Two upright lift cylinders stand beside a truck's mast, one outside each rail. Each needs a foot on the chassis that fixes its place, and from which a fitter can lift it for new seals.

- The cylinder's foot is flat, 50 mm across, with a central spigot 19.9 in diameter and 14 long.
- Its axis stands 29 from the back of the mast rail, which is flat and upright. That back is 135 wide, and the axis lies 50 behind its front edge.
- Below lies the flat top of a steel cross beam. The spigot must not touch it.
- The cylinder presses down with up to 22.6 kN and must not ride up out of its seat. It is released from the side away from the rail.
- Dusty hall, painted frame. 400 a year.

This is a locating plate more than a strong one: 22.6 kN on the ring between 20 and 50 mm is only 14 MPa. Mild steel S235 does, laser-cut from 15 mm plate, which leaves 1 mm under the 14 mm spigot.

The plate is 59 x 64. One straight edge lies against the rail's back, 29 from the hole, so the rail itself sets that distance for welding. Along the rail the pad could still slide: it is welded against a stop, with its front edge 18 behind the rail's, which puts the hole at 50. The hole is reamed to 20 after cutting for a close fit on the spigot.

An M6 thread runs from the outer edge into the hole. A set screw there grips the spigot against lifting and is reached from the free side. The two outer corners are rounded to R5. The plate is symmetrical, so the same piece serves left and right.

The part in FreeCAD (millimetres):

```python
"""Cylinder pad. About the cylinder's axis; the rail lies at -x."""

import FreeCAD as App
import Part
from FreeCAD import Vector

OUTER_X = 325
CYL_X = 354
CYL_PAD_T, CYL_SPIGOT = 15, 20

pad = Part.makeBox(30 - (OUTER_X - CYL_X), 64, CYL_PAD_T, Vector(OUTER_X - CYL_X, -32, 0))
corners = [e for e in pad.Edges if e.BoundBox.ZLength > CYL_PAD_T / 2 and e.CenterOfMass.x > 29]
pad = pad.makeFillet(5, corners)
pad = pad.cut(Part.makeCylinder(CYL_SPIGOT / 2, CYL_PAD_T + 2, Vector(0, 0, -1)))
pad = pad.cut(Part.makeCylinder(6 / 2, 30, Vector(30, 0, CYL_PAD_T / 2), Vector(-1, 0, 0)))

result = pad
Part.show(result)
```
